This is the white housing over the foot of a public kiosk. Zero is the column's axis, at the top of the base plate; y points to the rear.

- The plate's front edge is a half circle of radius 244, with straight flanks behind it. A brass band round that edge has an inside radius of 244.2 and stands 1 mm above the plate.
- Two legs, 60 mm in diameter, rise through the housing at x = ±113, y = −60. The housing is lowered over them.
- Inside, steel ribs beside the legs carry a separate 12 mm plate, whose top lies at 145.85. That plate takes a foot's 800 N and is bonded under your top.
- It is held down from below, through the base plate, by four screws. They bite in separate ABS blocks, which are bonded inside its wall at x = ±231, y = 0 and x = ±196, y = −122.5 and stand on the plate.

Stay below 165 mm and ahead of y = 35. It gets kicked and mopped. 40 a year.

A large, closed, smooth housing at 40 a year suits vacuum forming: one tool, 3 mm ABS, painted outside. The sheet is drawn over a raised tool, so the inside, where the support plate is bonded, follows the tool.

The height is 149 mm: the support plate's top at 145.85, 0.15 mm of bond and the 3 mm wall. The rim's radius is 243.4 mm, which tucks it 0.8 mm inside the brass band. It stops 0.15 mm above the base plate, so the band hides the seam.

All walls have 3 degrees of draft to release from the tool. The front shoulder has a radius of 72 mm, so the sheet is not drawn thin over a sharp edge. The back is flat, from y = 30 at the rim, with 8 mm edges.

Two 62 mm holes are routed for the legs, with 1 mm of play all round.

CAD program (CadQuery, mm):

```python
"""Base cover."""

import math
import cadquery as cq

BACK = 30
WALL = 3  # formed ABS
DRAFT = 3  # degrees; flanks and back open toward the rim
SEAM = 0.15  # by which a trimmed rim stays clear of its neighbour
BASE_R = 244
COVER_H, COVER_R, COVER_SHOULDER, COVER_EDGE = 149, BASE_R - 0.6, 72, 8
POST_HOLE = 62
POSTS = [(-113, -60), (113, -60)]


def tan(degrees):
    return math.tan(math.radians(degrees))


def cover_section(by, past):
    """Half the cover's section, from its axis out to the drafted flank."""
    r, top, slope = COVER_R + by, COVER_H + by, tan(DRAFT)
    corner = r - top * slope
    setback = (COVER_SHOULDER + by) * tan((90 - DRAFT) / 2)  # from the corner to the shoulder's ends
    drop = setback * math.cos(math.radians(DRAFT))
    return (
        cq.Workplane("XZ")
        .moveTo(0, -past)
        .lineTo(r + past * slope, -past)
        .lineTo(corner + drop * slope, top - drop)
        .tangentArcPoint((corner - setback, top), relative=False)
        .lineTo(0, top)
        .close()
    )


def cover_form(by, past=-SEAM):
    """The base cover's form, grown by `by`, and running `past` its rim."""
    back, slope = BACK + by, tan(DRAFT)
    half = cover_section(by, past).extrude(-2 * BACK)
    front = cover_section(by, past).revolve(180, (0, 0, 0), (0, -1, 0))
    behind = (
        cq.Workplane("YZ")
        .polyline([
            (back + 10 * slope, -10),
            (4 * BACK, -10),
            (4 * BACK, 200),
            (back - 200 * slope, 200),
        ])
        .close()
        .extrude(BASE_R, both=True)
    )
    return (
        half.union(half.mirror("YZ"))
        .union(front)
        .cut(behind)
        .faces(">Y")
        .edges("not <Z")
        .fillet(COVER_EDGE + by)
    )


post_holes = cq.Workplane("XY").pushPoints(POSTS).circle(POST_HOLE / 2).extrude(COVER_H + 1)

result = cover_form(0).cut(cover_form(-WALL, past=1)).cut(post_holes)
```
